We need the piece that joins a swivel castor to the end of a swinging steel beam, under a small self-driving vehicle. Take the swivel axis and the top of the castor's plate as datum, with x forward and y outboard.

The castor's plate measures 85 mm along x and 100 mm along y, with four 9 mm holes at x = ±30, y = ±40. Its M8 screws can only be reached from below. The beam is 20 mm thick and lies between y = 3 and y = 23. It comes from behind, ends at x = -45, and its top edge is at z = 10.

When the beam swings fully up, the chassis leaves 12 mm above the castor's plate. The wheel pushes up with 1300 N, 38 mm off the swivel axis in any direction.

The vehicle has one on each side, mirrored. That makes 600 a year.

With 12 mm of height there is no room for nuts on top, so the plate itself must hold the threads. I use 10 mm S235, laser cut, with four M8 threads right through.

Set on top of the beam, the pad would foul the chassis. So it has a 21.4 mm slot, 45 mm long, that takes the beam's nose, and the top faces finish level. The slot's sides give long weld seams on both faces. Beside it two tongues taper back to x = -90, where 12 mm is left on each side of the slot.

Rolled 20 mm plate can be up to about 1 mm over size, and such a beam won't go into a 20 mm slot. So the slot has 0.7 mm of play on each side, and runs from y = 2.3 to y = 23.7; the weld fills the gaps.

The worst section is at the slot's end. The wheel can trail 38 mm forward, so the moment is 1300 N x 0.083 m = 108 N m. About 76 mm of width is left, or 1260 mm3, which gives 86 MPa.

The beam lies off centre, but the plate is flat and threaded through. Turned over, it fits the other side.

The part in build123d (millimetres):

```python
"""Castor pad."""

from functools import cache
from math import radians, tan
from build123d import *

CASTOR_X = 400
CASTOR_Y = 165
CASTOR_PL = 100  # plate length
CASTOR_PW = 85  # plate width
CASTOR_HX = 80  # bolt holes apart, along the plate's length
CASTOR_HY = 60  # bolt holes apart, along its width
ROCKER_Y = 178
ROCKER_T = 20
NOSE_END = 355
PAD_T, PAD_ROOT = 10, 310  # the front castor's pad
NOSE_PLAY = 0.7  # on each side of the beam, whose plate can be 1 mm over size
DOWN = (Align.CENTER, Align.CENTER, Align.MAX)


def outline(corners, plane=Plane.XY):
    """A closed sketch. A corner's third number rounds it, or chamfers it if negative."""
    with BuildSketch(plane) as sketch:
        with BuildLine():
            Polyline(*[c[:2] for c in corners], close=True)
        make_face()
        for x, y, size in (c for c in corners if len(c) > 2 and c[2]):
            corner = sketch.vertices().sort_by_distance((x, y, 0))[0]
            fillet(corner, size) if size > 0 else chamfer(corner, -size)
    return sketch.sketch


def drill(places, d, depth, pointed=False):
    with Locations(*places):
        Cylinder(d / 2, depth, align=DOWN, mode=Mode.SUBTRACT)
        if pointed:
            with Locations((0, 0, -depth)):
                Cone(0, d / 2, d / 2 / tan(radians(59)), align=DOWN, mode=Mode.SUBTRACT)


def spots(points, z=0.0):
    return [Pos(x, y, z) for x, y in points]


def grid(dx, dy):
    return [(i * dx / 2, j * dy / 2) for i in (-1, 1) for j in (-1, 1)]


@cache
def make_castor_pad():
    """About the swivel's axis; turned over, it serves the other side."""
    root, nose, x, y = PAD_ROOT - CASTOR_X, NOSE_END - CASTOR_X, CASTOR_PW / 2, CASTOR_PL / 2
    near, far = (ROCKER_Y - CASTOR_Y + j * (ROCKER_T / 2 + NOSE_PLAY) for j in (-1, 1))
    with BuildPart() as pad:
        extrude(outline([(root, near - 12), (-x, -y, 10), (x, -y, 10), (x, y, 10), (-x, y, 10), (root, far + 12), (root, far), (nose, far), (nose, near), (root, near)]), amount=PAD_T)
        drill(spots(grid(CASTOR_HY, CASTOR_HX), PAD_T), 8, PAD_T)
    return pad.part


result = make_castor_pad()
```
